- Front frame of a three-fingered robot claw. It holds the servo and carries the fingers.
- Datum: the leg's end face, with z along the claw's axis.
- It rests on three posts, M3, tops at z = 51, radius 38, at 60, 180 and 300 degrees.
- Fingers at 0, 120 and 240 degrees. Each has a lever pivoting at radius 47 and a guide link at radius 31, both at z = 53 on 3 mm pins, both 14 mm wide.
- Servo: 45.2 x 24.7 x 32 mm, output on the axis and facing the leg, case from z = 28 to 60. Four M2 threads in its rear face. A plug and lead leave its side.
- Pads and their pins move above z = 65.
- Loads: 21 N at a lever's pivot, 2.3 N m from the servo.
- Fifteen a year, dry and dusty.

Servo, posts and six pivots must keep their places to one another, so one piece holds them all. With cheeks, pocket and plate crossing each other, it is a shape for powder printing. PA12 is tough enough, and the pin holes are drilled to 3.1 mm afterwards.

A plate 3 mm thick and 53 mm across lies on the posts, with an arm to each. The servo slides in from the leg's side into a cap with 1.8 mm walls, a 2 mm end and 0.2 mm of play, and four screws hold it through the cap's end. The cap ends at z = 62, 3 mm under the pads' lowest reach. Its walls and the posts take the servo's torque: 2.3 / (3 x 0.038) = 20 N at each post.

Each finger sits between two cheeks 3.7 mm thick, with 0.3 mm of play a side. The cheeks run inward as deep ribs and stiffen the plate. At the pivot, 21 / (2 x 3.7 x 3) is about 1 MPa. The cap is open at the plug, and one rib is notched for the lead.

The model, in CadQuery:

```python
"""Claw head. The claw's front plate: three arms for the spacers, three forks for the fingers, and a cap for the servo."""

import cadquery as cq
from math import cos, radians, sin

M3_FREE = 3.2
M2_WIDE = 2.4
M2_SINK = 4.5                                   # ISO 10642 head
LEAD_IN = 0.3
SERVO_L, SERVO_W, SERVO_H = 45.2, 24.7, 32
SERVO_NOSE = SERVO_W / 2
SERVO_CORNER = 5
SERVO_PLAY = 0.2
CASE_ROWS = (-16, -29)
CASE_HALF = 10
CASE_HOLES = [(x, s * CASE_HALF) for x in CASE_ROWS for s in (-1, 1)]
SOCKETS, SOCKET_DEPTH = {1: -22, -1: -12}, 6              # side: place along the case
PLUG_W, PLUG_T, PLUG_L = 10, 4, 10                        # three-way keyed plug
FINGERS = (0, 120, 240)
DISC_T = 3
POST_R = 38
POST_L = 48
POSTS = [a + 60 for a in FINGERS]
HEAD_Z, HEAD_T, HEAD_R, CAP_WALL = DISC_T + POST_L, 3, 26.5, 2
CLAW_SERVO_Z, CLAW_SERVO_TURN = 44, 60
PIVOT_R = 47
PIVOT_Z = 53
LUG_T = 3.7
LUG_R = 4.5
LUG_PLAY = 0.3
CRADLE_Z, WEB_FOOT, WEB_NOTCH = 33, 27, (25, 47, 10)                   # notch for the lead: place, top and width
LEVER_W = 14
GUIDE_R = 31
FORK_W = LEVER_W + 2 * (LUG_PLAY + LUG_T)
PIN_HOLE = 3.1


def polar(r, angle, across=0):
    """The point r out along a heading, and across to its left."""
    c, s = cos(radians(angle)), sin(radians(angle))
    return r * c - across * s, r * s + across * c


def frame(origin=(0, 0, 0), x=(1, 0, 0), z=(0, 0, 1)):
    return cq.Location(cq.Plane(origin, x, z))


def socket(side):
    """The mouth of a servo's socket, z outward."""
    return frame((SOCKETS[side], side * SERVO_W / 2, 0), z=(0, side, 0))


CLAW_SERVO = cq.Location((0, 0, 0), (0, 0, 1), CLAW_SERVO_TURN) * frame((0, 0, CLAW_SERVO_Z), x=(-1, 0, 0), z=(0, 0, -1))
CAP_TOP = CLAW_SERVO_Z + SERVO_H / 2 + CAP_WALL


def servo_outline(more=0):
    """The servo's case seen along its axis, larger all round by more."""
    return (
        cq.Sketch()
        .push([(SERVO_NOSE - SERVO_L / 2, 0)])
        .rect(SERVO_L + 2 * more, SERVO_W + 2 * more)
        .reset()
        .vertices(">X")
        .chamfer(SERVO_CORNER + more / 2)
        .reset()
        .vertices("<X")
        .fillet(1 + more)
        .reset()
    )


arm = (
    cq.Workplane("XY", origin=(0, 0, HEAD_Z))
    .polyline([(0, -FORK_W + 2), (POST_R + 1, -LUG_R + 0.2), (POST_R + 1, LUG_R - 0.2), (0, FORK_W - 2)])
    .close()
    .extrude(HEAD_T)
    .moveTo(POST_R, 0)
    .circle(LUG_R)
    .extrude(HEAD_T)
    .moveTo(POST_R, 0)
    .circle(M3_FREE / 2)
    .cutBlind(HEAD_T)
)

top = PIVOT_Z + LUG_R - 0.5
pins = [(PIVOT_R, PIVOT_Z), (GUIDE_R, PIVOT_Z)]
lug = (
    cq.Workplane("XZ", origin=(0, FORK_W / 2, 0))
    .polyline([(0, CRADLE_Z), (WEB_FOOT, CRADLE_Z), (PIVOT_R + 2, PIVOT_Z - LUG_R + 0.7), (PIVOT_R, top), (GUIDE_R, top),
               (HEAD_R - 4, HEAD_Z + HEAD_T), (0, HEAD_Z + HEAD_T)])
    .close()
    .extrude(LUG_T)
    .pushPoints(pins)
    .circle(LUG_R)
    .extrude(LUG_T)
)
fork = (
    lug.union(lug.mirror("XZ"))
    .copyWorkplane(cq.Workplane("XZ", origin=(0, -FORK_W / 2, 0)))
    .pushPoints(pins)
    .cskHole(PIN_HOLE, PIN_HOLE + 2 * LEAD_IN, 90, depth=FORK_W)
)

head = cq.Workplane("XY", origin=(0, 0, HEAD_Z)).circle(HEAD_R).extrude(HEAD_T)
for a in POSTS:
    head = head.union(arm.rotate((0, 0, 0), (0, 0, 1), a))
for a in FINGERS:
    head = head.union(fork.rotate((0, 0, 0), (0, 0, 1), a))

cap = (
    cq.Workplane(cq.Plane(CLAW_SERVO))
    .workplane(offset=CLAW_SERVO_Z - CRADLE_Z)
    .placeSketch(servo_outline(CAP_WALL))
    .extrude(CRADLE_Z - CAP_TOP)
)
head = head.union(cap)

# open ways for the plug and its lead
plug_way = (
    cq.Workplane(cq.Plane(CLAW_SERVO * socket(-1)))
    .center(0, PLUG_T + 1)
    .box(PLUG_W + 1, 4 * PLUG_T, PLUG_L - SOCKET_DEPTH + 0.5, centered=(True, True, False))
)
x, top, width = WEB_NOTCH
notch = (
    cq.Workplane("XZ")
    .center(x, top / 2)
    .rect(width, top)
    .extrude(FORK_W / 2)
    .edges("|Y")
    .fillet(3)
)
servo = (
    cq.Workplane(cq.Plane(CLAW_SERVO))
    .workplane(offset=-SERVO_H / 2)
    .placeSketch(servo_outline(SERVO_PLAY))
    .extrude(SERVO_H)
)
head = head.cut(plug_way).cut(notch).cut(servo)

head = (
    head.copyWorkplane(cq.Workplane("XY", origin=(0, 0, CAP_TOP)))
    .pushPoints([polar(-x, CLAW_SERVO_TURN, y) for x, y in CASE_HOLES])
    .cskHole(M2_WIDE, M2_SINK, 90, depth=CAP_WALL)
)

result = head
```
